Please design the plate that ties a robot's pedestal to the concrete floor. A welded box column stands on it, 720 x 640 mm outside and 700 x 620 mm inside, centred on the plate. Eight upright gussets, two per column side, also weld to it and reach 255 mm out from the column's faces.

Robot and pedestal weigh about 1,900 kg. Braking at full reach puts a tilting moment of 28 kN m on the plate, in any direction. The customer uses M20 floor anchors, set in holes drilled on site. The plate must stay within 1,400 x 1,400 mm. The hall is dusty and sometimes wet. We need 3,000 a year.

The plate has to spread 28 kN m over the anchors and give the column a flat weld base. I cut it from 20 mm S235, which welds readily, and paint it after welding.

At 1,260 x 1,180 mm it stands 270 mm beyond the column on every side, so each gusset ends 15 mm short of the edge and can be welded round its toe. Eight holes lie 70 mm in from the edges: four at the corners and two more along each 1,180 mm side. Tilting about a long edge loads the far anchors most, about 8 kN each with the robot's weight ignored.

The holes are 26 mm, which gives an M20 anchor 3 mm all round for holes drilled in concrete. A 600 x 520 mm opening takes out about 49 kg and still leaves a 50 mm band inside the column's walls. Its corners have a 40 mm radius, the outer ones 30 mm.

The model, in build123d:

```python
"""Pedestal foot."""

import math
from build123d import *

PED_COLUMN = (720, 640)
PED_FOOT = (1260, 1180, 20)
ADD, CUT = Mode.ADD, Mode.SUBTRACT
UNIT = dict(X=Vector(1, 0, 0), Y=Vector(0, 1, 0), Z=Vector(0, 0, 1))


def point(axis, level, at=(0, 0)):
    return Vector({"X": (level, *at), "Y": (at[0], level, at[1]), "Z": (*at, level)}[axis[-1]])


def corners(u, v, at=(0, 0)):
    return [(at[0] + a * u, at[1] + b * v) for a, b in ((1, 1), (-1, 1), (-1, -1), (1, -1))]


def outline(points, r=0):
    """A face through the points; a third number is that corner's radius."""
    face = Face(Wire.make_polygon([(p[0], p[1], 0) for p in points]))
    for p in points:
        if radius := p[2] if len(p) > 2 else r:
            face = face.fillet_2d(radius, [min(face.vertices(), key=lambda v: math.hypot(v.X - p[0], v.Y - p[1]))])
    return face if face.normal_at().Z > 0 else -face


def slab(axis, face, a, b, edge=0, mode=ADD):
    """Extrudes a face along the axis from a to b; edge rounds both rims."""
    plane = {"X": Plane.YZ, "Y": Plane.XZ, "Z": Plane.XY}[axis]
    solid = Solid.extrude(Pos(point(axis, a)) * plane.location * face, UNIT[axis] * (b - a))
    if edge:
        solid = solid.fillet(edge, [e for e in solid.edges() if abs((e @ 1 - e @ 0).dot(UNIT[axis])) < 1e-6])
    add(solid, mode=mode)


def prism(axis, points, a, b, r=0, edge=0, mode=ADD):
    slab(axis, outline(points, r), a, b, edge, mode)


def pad(axis, size, a, b, at=(0, 0), r=0, edge=0, mode=ADD):
    prism(axis, corners(size[0] / 2, size[1] / 2, at), a, b, r, edge, mode)


with BuildPart() as part:
    pad("Z", PED_FOOT[:2], 0, PED_FOOT[2], r=30)
    pad("Z", (PED_COLUMN[0] - 120, PED_COLUMN[1] - 120), 0, PED_FOOT[2], r=40, mode=CUT)
    with Locations(*corners(PED_FOOT[0] / 2 - 70, PED_FOOT[1] / 2 - 70), *corners(PED_FOOT[0] / 2 - 70, 150)):
        Hole(13)  # for M20 floor anchors

result = part.part
```
